We need 40,000 of these a year: a rotor that turns anticlockwise seen from above and blows air downward inside a guard ring. It goes on from below, onto a plain ground pin 1.5 mm in diameter and 4.5 mm long, until it meets a motor hub 3.6 mm across; call that face zero. The guard ring reaches from there to 4.7 mm below, and its narrowest bore is 47.6 mm. At 60,000 rpm it should lift at least 85 g for no more than 5 mN m, and it hovers at about 32,000 rpm. It must come off for service and survive brushing the ring. Our presses fill polycarbonate only from 1 mm thickness.

Thin blades are the point, and polycarbonate would have to be 1 mm here, so it is injection moulded in PA6, which is also tough; a rub on the ring is to be tested. Outboard the blades are 0.6 mm thick with a 0.4 mm trailing edge; at the root they flare into the hub, where the pull is greatest.

Three blades on a 45 mm circle leave 1.3 mm to the ring's narrowest bore. Pitch falls from 30 degrees at the root to 8 at the tip, because the tip moves faster. I estimate 95 g for 4.7 mN m at full speed, to be tested.

The 4.2 mm hub is 4.5 mm long. Its upper part, bored 1.52 mm, guides the pin; the last 2 mm, at 1.42, grip it. Thrust pushes the hub against the motor, so under power the press fit mainly carries torque.

CAD program (CadQuery, mm):

```python
"""Propeller CCW. Three swept, tapering blades on a hub that is pushed on the shaft; hand 1 turns anticlockwise from above and blows downward. z = 0 is the hub's lower end; the brief's face zero lies at z = 4.5."""

import math
import cadquery as cq

SHAFT_D = 1.5
PROP_D, BLADES, HUB_D, HUB_H = 45.0, 3, 4.2, 4.5
HUB_GRIP, HUB_LAND, HUB_PLAY = 0.08, 2.0, 0.02  # the bore guides the shaft, and is tight over its last 2 mm, also when damp, warm and at speed
BLADE_Z, BLADE_CAMBER = 2.5, 0.04
BLADE_T, BLADE_EDGE = 0.6, 0.4
BLADE_ROWS = [(1, -1.4, 1.4, 30, 2.6, -0.1), (2.4, -1.5, 2.2, 30, 1.7, 0), (4, -1.7, 3.4, 29, 1.2, 0.15), (7, -2, 5.6, 25, 0.95, 0.25), (10, -2.3, 6.4, 20, 0.8, 0.25),
              (14, -2.9, 5.8, 14, 0.65, 0.1), (18, -3.6, 3.8, 11, BLADE_T, -0.1), (21, -4.2, 1.3, 9, BLADE_T, -0.3), (22.8, -4.6, -0.9, 8, BLADE_T, -0.4)]
AEROFOIL = [(0.03, 0.48), (0.12, 0.83), (0.3, 1), (0.55, 0.83), (0.8, 0.43), (1, 0)]


def blade_mean(row, hand, share):
    """A point (y, z) of a blade's cambered mean line, at a share of the chord behind the leading edge."""
    _, trail, lead, angle, _, lift = row
    chord = lead - trail
    return hand * (lead - share * chord), BLADE_Z + lift + chord * ((0.5 - share) * math.tan(math.radians(angle)) + BLADE_CAMBER * (4 * share * (1 - share) - 2 / 3))


def blade_section(row, hand):
    """The aerofoil at one station: a round nose, and a fine trailing edge."""
    station, _, _, angle, thickness, _ = row

    def flank(way):
        for share, fullness in AEROFOIL:
            y, z = blade_mean(row, hand, share)
            yield y, z + way * (fullness * (thickness - 0.3 * BLADE_EDGE) + share * BLADE_EDGE) / 2 / math.cos(math.radians(angle))

    nose, upper, lower = blade_mean(row, hand, 0), list(flank(1)), list(flank(-1))
    return cq.Workplane("YZ", origin=(station, 0, 0)).spline([*upper[::-1], nose, *lower]).close().val()


hand = 1

disc = cq.Workplane("XY").circle(PROP_D / 2).extrude(2 * HUB_H, both=True).rotate((0, 0, 0), (0, 0, 1), 180)
blade = cq.Workplane(obj=cq.Solid.makeLoft([blade_section(row, hand) for row in BLADE_ROWS])).intersect(disc)

propeller = (
    cq.Workplane("XY")
    .circle(HUB_D / 2)
    .extrude(HUB_H)
    .edges("%CIRCLE")
    .chamfer(0.2)
    .rotate((0, 0, 0), (0, 0, 1), hand * 180 / BLADES + hand * 10)
)
for i in range(BLADES):
    propeller = propeller.union(blade.rotate((0, 0, 0), (0, 0, 1), i * 360 / BLADES))

tight, wide = (SHAFT_D - HUB_GRIP) / 2, (SHAFT_D + HUB_PLAY) / 2
bore = (
    cq.Workplane("XZ")
    .polyline([(0, 0), (tight, 0), (tight, HUB_LAND), (wide, HUB_LAND + 0.2), (wide, HUB_H - 0.2), (wide + 0.2, HUB_H), (0, HUB_H)])
    .close()
    .revolve(360, (0, 0, 0), (0, 1, 0))
)

result = propeller.cut(bore)
```
